Two surge protector modules share one earth terminal, and this conductor joins them. Measure X down from the rail's middle, Y forward from the base's back, Z right from the left module's middle, in mm.

- Spring contacts: two, 0.5 thick with a 1.65 locating hole, seated at Y 8.7, X 13.5, Z 1 and 19. Each is pulled forward with up to 25 N.
- Terminal: an M5 screw at X 34.5, Z 0 stands on your front face at Y 24.7, at 3.5 Nm. Its cage, 9.7 wide inside, draws the wire forward against your back. Wires run along X and need 7.9 in front of the cage's floor at Y 15.2.
- Housing: an opening between the modules, X 7.8 to 17.2; a 6.4 round boss at X 24.6, Y 8.4; a pocket wall up to X 24, forward of Y 16.6.

Each pole may bring 40 kA (20,000 A²s), both at once. Expect condensation. 100,000 a year.

If both poles discharge together, the current doubles and its heating is fourfold. An arm of 9.3 x 1.2 mm then warms by 80,000 x 1.75e-8 / ((11.2e-6)² x 3.45e6), or about 3 K. Heat therefore doesn't set the width; the 9.7 mm cage does.

The bar is stamped from 1.2 mm copper as an L-shaped blank, bent, and tinned against condensation. Its foot is 9 mm wide to pass the opening, and runs on under the second contact. From the foot the arm rises at 45°, because a square corner would hit the round boss. It then runs forward between pocket wall and cage.

Two ridges, 0.4 mm high, are embossed across the wire's path and bite into it. Their crests leave the 7.9 mm opening. Screw and wire press on opposite faces, so the clamping force closes through metal.

A 1.6 mm pip centres each contact for welding. It is 0.45 mm high and stays below the contact's face.

CAD program (FreeCAD, mm):

```python
"""Earth bar, whose foot runs on under the second contact.

X runs down from the rail's middle, Y forward from the base's back and Z left from the left module's middle,
so the contacts at 1 and 19 to the right stand at Z -1 and -19 here.
"""

import math

import FreeCAD as App
import Part
from FreeCAD import Vector

POLE = 18
RIB = 1.2
SCREW_X = 34.5
BARRIER_T = 1.3
RAIL_Y = 5
SPINE_Y = RAIL_Y + RIB
WIRE_Y = 15.2
OPENING = 7.9
BAR_T, BAR_R, BAR_W, BAR_TIP, BAR_KNEE, BAR_HEEL, BAR_TOE = 1.2, 1.5, 9.3, 40.8, 26.2, 18.6, 8
RIDGE_L, RIDGE_W, RIDGE_H, RIDGE_PITCH, PIP_D, PIP_H = 6.5, 1.2, 0.4, 6.4, 1.6, 0.45
JAW_Y, FOOT_Y = WIRE_Y + OPENING + RIDGE_H, SPINE_Y + BARRIER_T
BAR_PATH = [(x, y + BAR_T / 2) for x, y in [
    (BAR_TOE, FOOT_Y), (BAR_HEEL, FOOT_Y), (BAR_KNEE, FOOT_Y + BAR_KNEE - BAR_HEEL), (BAR_KNEE, JAW_Y), (BAR_TIP, JAW_Y)]]
BLADE_X = 13.5
BLADE_Z = 1
BLADE_W = 7
EARTH_PIPS = [-BLADE_Z, -BLADE_Z - POLE]


def bent(path, thickness, radius):
    """The section of a strip that is bent along its middle line."""
    points = [Vector(x, y, 0) for x, y in path]
    runs = [(b - a).normalize() for a, b in zip(points, points[1:])]
    bend = radius + thickness / 2
    sides, starts, ends = [], [], []
    for offset in (-thickness / 2, thickness / 2):
        across = [Vector(-run.y, run.x, 0) * offset for run in runs]
        side = []
        start = points[0] + across[0]
        starts.append(start)
        for i in range(1, len(runs)):
            before, after = runs[i - 1], runs[i]
            half = before.getAngle(after) / 2
            inward = (after - before).normalize()
            centre = points[i] + inward * (bend / math.cos(half))
            setback = bend * math.tan(half)
            first = points[i] - before * setback + across[i - 1]
            last = points[i] + after * setback + across[i]
            middle = centre - inward * (first - centre).Length
            side.append(Part.LineSegment(start, first).toShape())
            side.append(Part.Arc(first, middle, last).toShape())
            start = last
        end = points[-1] + across[-1]
        side.append(Part.LineSegment(start, end).toShape())
        ends.append(end)
        sides.append(side)
    tip = Part.LineSegment(ends[0], ends[1]).toShape()
    toe = Part.LineSegment(starts[1], starts[0]).toShape()
    return Part.Face(Part.Wire(sides[0] + [tip] + sides[1][::-1] + [toe]))


def ridge(x, y):
    """A ridge with 45 degree flanks that rises from y towards -y."""
    wires = []
    for grow, level in ((RIDGE_H, y), (0, y - RIDGE_H)):
        dx, dz = RIDGE_W / 2 + grow, RIDGE_L / 2 + grow
        wires.append(Part.makePolygon([
            Vector(x - dx, level, -dz), Vector(x + dx, level, -dz),
            Vector(x + dx, level, dz), Vector(x - dx, level, dz),
            Vector(x - dx, level, -dz)]))
    return Part.makeLoft(wires, True, True)


def pip(y, z):
    """A round pip on the foot, from y towards +y."""
    return Part.makeCylinder(PIP_D / 2, PIP_H, Vector(BLADE_X, y, z), Vector(0, 1, 0))


pips = EARTH_PIPS
reach = POLE
ridges = [SCREW_X - RIDGE_PITCH / 2, SCREW_X + RIDGE_PITCH / 2]

bar = bent(BAR_PATH, BAR_T, BAR_R).extrude(Vector(0, 0, BAR_W))
bar.translate(Vector(0, 0, -BAR_W / 2))
foot = Part.makeBox(BLADE_X + BLADE_W / 2 - BAR_TOE, BAR_T, reach + BAR_W / 2,
                    Vector(BAR_TOE, FOOT_Y, -reach - BAR_W / 2))
bar = bar.fuse(foot).removeSplitter()

for x in ridges:
    bar = bar.fuse(ridge(x, JAW_Y))
    bar = bar.cut(ridge(x, JAW_Y + BAR_T))
for z in pips:
    bar = bar.fuse(pip(FOOT_Y + BAR_T, z))
    bar = bar.cut(pip(FOOT_Y, z))

result = bar
Part.show(result)
```
